Please design the clockwise propeller (seen from above) for a 3 inch quadcopter: 20,000 a year, plus spares.

It sits on the flat top of a motor, 13 mm across. On the axis a 1.5 mm shaft stands 5.1 mm high. Four M2 threads, 2 mm deep, lie on a 5.0 mm circle round the shaft; M2 x 7.5 screws are to hand.

It must give 1.6 N at about 34,000 rpm, from no more than 13 mN m. The nearest fixed part of the craft is 39.5 mm from the axis, at blade height.

Beginners fly it into things, so it should bend before it shatters. The moulder holds no section under 1 mm in stiff plastic, except in the last millimetre to an edge.

Crashes decide the material: polycarbonate, which is tough, injection moulded in one piece.

Three blades reach 38 mm, 1.5 mm inside the nearest part. The chord is 9.4 mm at its widest. The twist gives a pitch of about 45 mm at 30 mm radius. Measured square to the blade, thickness falls from about 1.25 mm at the hub to 1.02 mm outside, where the moulder's limit stops it. The nose is round, and the tail tapers to 0.25 mm within its last 1.5 mm. That outer blade is still 16 % of its chord at 30 mm radius, which costs thrust, so the 1.6 N has to be tested.

The hub is 9.8 mm across and 5.5 mm high, so two screws, one each side of the shaft, enter the motor by the threads' full 2 mm. They take the torque, 2.6 N each; the 1.55 mm bore only centres. Two curved pockets from below leave walls of about 1.25 mm toward the bore and at least 1.13 mm toward the rim, to avoid sink marks, but 0.8 mm beside the screw holes. The given screw spacing leaves only about 0.6 mm between bore and screw holes. Both are under the moulder's 1 mm and need a moulding trial; they are the hub's weak spot.

The hub's outer wall widens downward by 0.6° above and between the blades, where the mould's upper half forms it. Under the blades the lower half forms it, and there such a wall would be undercut by up to 0.05 mm. So under the blades it narrows downward by 0.6° instead, which still leaves about 1.13 mm between pockets and rim.

The part in build123d (millimetres):

```python
"""Propeller CW."""

from math import radians, tan
from build123d import *

HUB_D, HUB_H, HUB_EDGE_R, HUB_HOLE_PITCH = 9.8, 5.5, 0.3, 5.0
HUB_BORE, HUB_HOLE_D, HUB_LEAD_IN = 1.55, 2.1, 0.3  # T-mount: the 1.5 mm shaft centres the hub, and two M2 screws drive and hold it
HUB_POCKET_R, HUB_POCKET_W, HUB_POCKET_ARC, HUB_POCKET_DEEP = 2.85, 1.6, 60, 4.0
UNDER_BLADE = [(-3.7, 0), (4.1, 0), (3.7, 4.75), (-3.6, 0.78)]  # (y, z) round the hub wall that the mould's lower half forms; its top runs inside the blade
TIP_R, TIP_CORNER, CAMBER, EDGE_T = 38.0, 1.6, 0.035, 0.25
BLADE = [(2, 3.4, 4.6, -3.2, 0.9, 1.5), (6, 3.8, 4.8, -3.9, 0.8, 1.4), (10, 4.0, 5.0, -4.3, 0.9, 1.3), (14, 4.1, 5.1, -4.5, 1.3, 1.2),
         (18, 4.2, 5.1, -4.4, 1.9, 1.15), (22, 4.1, 5.1, -3.9, 2.5, 1.1), (26, 3.9, 4.9, -3.3, 2.9, 1.1), (30, 3.5, 4.7, -2.8, 3.2, 1.05),
         (34, 2.9, 4.4, -2.4, 3.4, 1.05), (38, 2.0, 4.1, -2.2, 3.4, 1.05), (42, 1.1, 3.8, -2.1, 3.4, 1.05)]
BLADE_TAIL = [(-0.1, -0.14), (0, 0), (0.4, 0.56), (0.9, 0.94), (1.5, 1)]
BLADE_NOSE = [(1.3, 1), (0.7, 0.93), (0.25, 0.62), (0, 0.15), (-0.05, -0.05)]
DRAFT = 0.6  # degrees, on moulded walls
LOW = (Align.CENTER, Align.CENTER, Align.MIN)


def blade_points(row, share, hand):
    """A blade section's mean line, raised by that share of the thickness."""
    x, lead_y, lead_z, trail_y, trail_z, thick = row
    chord = lead_y - trail_y
    section = [*[(run / chord, full) for run, full in BLADE_TAIL], (0.5, 1), *[(1 - run / chord, full) for run, full in BLADE_NOSE]]
    return [(x, hand * (trail_y + t * chord), trail_z + t * (lead_z - trail_z) + 4 * CAMBER * chord * t * (1 - t) + share * (EDGE_T + full * (thick - EDGE_T)))
            for t, full in section]


def blade(hand):
    """The twisted aerofoil, lofted a little too wide and trimmed to the blade's plan."""
    sections = []
    for row in BLADE:
        upper, lower = blade_points(row, 0.5, hand), blade_points(row, -0.5, hand)
        with BuildLine(mode=Mode.PRIVATE) as section:
            Spline(*upper)
            Line(upper[-1], lower[-1])
            Spline(*reversed(lower))
            Line(lower[0], upper[0])
        sections.append(Face(section.wire()))
    rows = [row for row in BLADE if row[0] <= TIP_R]
    with BuildPart(mode=Mode.PRIVATE) as wing:
        loft(sections)
        with BuildSketch() as plan:
            with BuildLine():
                lead = Spline(*[(row[0], hand * row[1]) for row in rows])
                trail = Spline(*[(row[0], hand * row[3]) for row in rows])
                Line(lead @ 1, trail @ 1)
                Line(lead @ 0, trail @ 0)
            make_face()
            fillet(plan.vertices().sort_by(Axis.X)[-2:], TIP_CORNER)
            split(bisect_by=Plane.YZ.offset(BLADE[0][0] + 0.4))
        extrude(amount=2 * HUB_H, both=True, mode=Mode.INTERSECT)
    return wing.part


def under_blade(hand):
    """What the hub's wall lacks under a blade, where it narrows downward to leave the mould's lower half."""
    bottom, top = [HUB_D / 2 - k * HUB_H * tan(radians(DRAFT)) for k in (2, 1)]
    with BuildPart(mode=Mode.PRIVATE) as relief:
        with BuildSketch(Plane.YZ):
            Polygon(*[(hand * y, z) for y, z in UNDER_BLADE], align=None)
        extrude(amount=HUB_D, dir=(1, 0, 0))
        Cone(bottom, top, HUB_H, align=LOW, rotation=(0, 0, 180), mode=Mode.SUBTRACT)
    return relief.part


hand = -1

wing, relief = blade(hand), under_blade(hand)
with BuildPart() as prop:
    Cone(HUB_D / 2, HUB_D / 2 - HUB_H * tan(radians(DRAFT)), HUB_H, align=LOW, rotation=(0, 0, 60))
    fillet(prop.edges().sort_by(Axis.Z)[-1], HUB_EDGE_R)
    with PolarLocations(0, 3):
        add(relief, mode=Mode.SUBTRACT)
        add(wing)
    Cylinder(HUB_BORE / 2, HUB_H, align=LOW, mode=Mode.SUBTRACT)
    with GridLocations(HUB_HOLE_PITCH, 0, 2, 1):
        Cone(HUB_HOLE_D / 2 + HUB_H * tan(radians(DRAFT)), HUB_HOLE_D / 2, HUB_H, align=LOW, mode=Mode.SUBTRACT)
    Cone(HUB_BORE / 2 + HUB_LEAD_IN, HUB_BORE / 2, HUB_LEAD_IN, align=LOW, mode=Mode.SUBTRACT)
    with BuildSketch():
        for middle in (90, 270):
            SlotArc(Edge.make_circle(HUB_POCKET_R, start_angle=middle - HUB_POCKET_ARC / 2, end_angle=middle + HUB_POCKET_ARC / 2), HUB_POCKET_W)
    extrude(amount=HUB_POCKET_DEEP, taper=1, mode=Mode.SUBTRACT)

result = prop.part
```
